Background: in a servo motor's gear train, this wheel takes the drive from a small pinion and passes it to a larger pinion on its own axis. 3,000 are needed a year.

Height is measured from the wheel pinion's lower end.
- Driving pinion: 11 teeth, module 0.3, 20°, profile shift +0.55, axis 8.1 mm away. It has full teeth from −0.2 to 2.3 mm.
- Own pinion: 12 teeth, module 0.4, shift +0.45, root 4.16 mm. From 0 to 2.1 mm its teeth are cut down to 5.45 mm across; above that they stand at 5.95 mm.
- Other wheels turn below −0.2 mm and above 2.3 mm.
- The case walls are 13.4 mm apart, centred on the axis.
- The output gear's stem, up to 3.78 mm thick, passes the wheel on the side away from the driving pinion, its axis 8.6 mm away.
- Peak torque 0.57 N·m for up to a second, a quarter of that continuously; about 180 rpm.
- Greased, −20 to 60 °C.

The walls allow 13.4 mm, so 42 teeth at module 0.3, 13.1 mm over the tips, leave 0.15 mm a side. The output gear's stem is 8.6 − 6.55 − 1.89 = 0.16 mm from the tips. At 8.1 mm centres the driving pinion's large shift does slightly more than all the spreading, and this wheel takes the excess back with −0.02.

Peak torque puts 0.57 / 0.0063 = 90 N on the teeth. I use the full 2.1 mm of the seat as face width, which keeps 0.2 mm to the wheels above and below. The steel is 16MnCr5, hobbed and case hardened for the flanks.

The pinion's teeth run right up to the wheel, so I make the wheel separate. Its bore is broached to the shape of the cut-down teeth, 0.01 mm tight on flanks and tips, and pressed up to their shoulder. Twelve teeth then carry the torque, rather than friction. The bore stays 0.08 mm clear of the pinion's roots, so only flanks and tips locate it. The wheel's own teeth are thinned by 0.03 mm for backlash.

The model, in CadQuery:

```python
"""Fourth gear."""

from math import acos, atan2, cos, hypot, pi, radians, sin, tan
import cadquery as cq

pressure_angle, dedendum, root_fillet, flank_points = 20, 1.25, 0.38, 5  # dedendum and fillet in modules
backlash = 0.04  # of each mesh: room for the scatter of its centres, and for the run-out of teeth that are hardened and not ground
pinion_thinning = 0.01  # the pinions' tips are narrow, so the wheels give most of the backlash
wheel_thinning = backlash - pinion_thinning
fourth_wheel = (0.3, 42, -0.02, 13.1, wheel_thinning)
fourth_pinion = (0.4, 12, 0.45, 5.95, pinion_thinning)
fourth_face = 2.1
seat_step, seat_root_room = 0.25, 0.08  # each wheel is pressed on the stubs of its pinion's teeth, up to a shoulder
press = 0.01
fourth_gear = (fourth_wheel, fourth_face, fourth_pinion)


def polar(r, angle):
    return r * cos(angle), r * sin(angle)


def toothed(flank, teeth, root_r):
    """The outline of all teeth, with a tooth on +X and round roots. A flank is (radius, half the tooth's angle) from foot to tip."""
    pitch = 2 * pi / teeth
    (foot_r, foot_half), (tip_r, tip_half) = flank[0], flank[-1]
    outline = cq.Workplane("XY").moveTo(*polar(foot_r, -foot_half))
    for k in range(teeth):
        middle = k * pitch
        rising = [polar(r, middle - half) for r, half in flank]
        falling = [polar(r, middle + half) for r, half in reversed(flank)]
        outline = (
            outline.spline(rising[1:], includeCurrent=True)
            .threePointArc(polar(tip_r, middle), polar(tip_r, middle + tip_half))
            .spline(falling[1:], includeCurrent=True)
            .threePointArc(polar(root_r, middle + pitch / 2), polar(foot_r, middle + pitch - foot_half))
        )
    return outline.close()


def root_d(toothing):
    module, teeth, shift, *_ = toothing
    return module * (teeth - 2 * (dedendum - shift))


def gear_outline(toothing, thinner=0):
    """Teeth as the hob leaves them: its rounded tip sweeps the root's fillet, which runs into the involute."""
    module, teeth, shift, tip_d, thinning = toothing
    alpha, pitch_r, round_r = radians(pressure_angle), module * teeth / 2, root_fillet * module
    half_tooth = (pi / 4 + shift * tan(alpha)) * module - (thinning + thinner) / 2
    depth = pitch_r - root_d(toothing) / 2 - round_r
    aside = half_tooth + depth * tan(alpha) + round_r / cos(alpha)
    flank = []
    for k in range(flank_points):
        lean = (pi / 2 - alpha) * k / (flank_points - 1)
        across, out = depth * tan(lean) + round_r * sin(lean), pitch_r - depth - round_r * cos(lean)
        flank.append((hypot(across, out), (aside + depth * tan(lean)) / pitch_r - atan2(across, out)))
    form_r = flank[-1][0]
    for k in range(1, flank_points + 1):
        r = form_r + (tip_d / 2 - form_r) * k / flank_points
        roll = acos(pitch_r * cos(alpha) / r)
        flank.append((r, half_tooth / pitch_r + tan(alpha) - alpha - tan(roll) + roll))
    return toothed(flank, teeth, root_d(toothing) / 2)


def wheel_bore(pinion, face):
    """The toothed bore that grips the stubs of a pinion's teeth on flanks and tips."""
    tips = cq.Workplane("XY").circle((pinion[3] - press) / 2 - seat_step).extrude(face)
    roots = cq.Workplane("XY").circle(root_d(pinion) / 2 + seat_root_room).extrude(face)
    return gear_outline(pinion, press).extrude(face).intersect(tips).union(roots)


def gear_wheel(wheel, face, pinion):
    """Origin: its underside, flush with its pinion's end."""
    return gear_outline(wheel).extrude(face).cut(wheel_bore(pinion, face))


result = gear_wheel(*fourth_gear)
```
